- Keeps a rubber gasket from slipping into an air cylinder's bore.
- It lies in a recess 1.25 mm deep in the cylinder's end face, shut by a flat cover.
- The gasket takes the outer 2 mm of the recess. Inside it remains a keyhole: a circle of 11.4 mm radius about the bore, and a lobe 7.6 wide whose round end is centred 16.3 mm from the bore's centre.
- Bore: 21 mm, opening to 22 at the recess floor. The piston's end comes within 1 mm of that floor.
- Air enters through a 2 mm orifice in the cover, within 0.8 mm of the lobe's end centre. It must reach the bore freely, and a 3.2 mm hole in the recess floor, also within 0.8 mm of that centre.
- 1.0 MPa, reversing up to 20 times a minute.
- 10,000 a year, two per actuator.

A flat ring with one outline inside another is a compound-die job: pierced and blanked in one stroke from 5052 sheet, then tumbled so that no burr cuts the rubber.

Its outside follows the gasket's inner edge, so the rubber has a metal wall behind it all the way round when the bore exhausts. Thickness is 1.0 mm, a stock size. A ring of 1.21 would all but fill the recess and leave 0.04 under the cover, but sheet varies by about 0.05 either way, so the thickest parts would hold the cover 0.01 off the cylinder. At 1.0 the cover lands on the cylinder with at least 0.2 to spare, and the wall still backs four fifths of the recess's depth.

The band is 1.9 mm wide. Round the bore it rests on a ledge of only 0.4 mm and overhangs the rest, but the recess floor stops it there and the piston never reaches it.

In the lobe the same band leaves a window 3.8 mm wide. With the recess depth that makes 4.75 mm² toward the bore, and 6.7 mm² of the floor hole stays open. The orifice, 3.1 mm², remains the narrowest point.

The model, in OpenSCAD:

```openscad
// Seal retainer. Keeps the port gasket out of the bore; its window leads the air from the port to the chamber.

$fn = 96;

BORE_Z = 18.5;
BORE_Y = 17;
PORT_Y = 25;
PORT_Z = 32;
PASSAGE_Y = 26.5;
PASSAGE_Z = 32.5;
GASKET_ROOM = 2;
RECESS_R = 13.4;
RECESS_NECK_R = 5.8;
RECESS_BLEND = 2;
KEEPER_T = 1;
KEEPER_W = 1.9;

BORE = [BORE_Y, BORE_Z];
NECK = [(PORT_Y + PASSAGE_Y) / 2, (PORT_Z + PASSAGE_Z) / 2];

// The gasket recess round one bore (at the origin) and its port and passage (on +x).
module keyhole(inset = 0) {
    reach = norm(NECK - BORE);
    blend = RECESS_BLEND + inset;
    offset(r = -blend) offset(delta = blend) {
        circle(RECESS_R - inset);
        hull()
            for (x = [0, reach])
                translate([x, 0]) circle(RECESS_NECK_R - inset);
    }
}

module keeper() {
    linear_extrude(KEEPER_T)
        difference() {
            keyhole(GASKET_ROOM);
            keyhole(GASKET_ROOM + KEEPER_W);
        }
}

keeper();
```
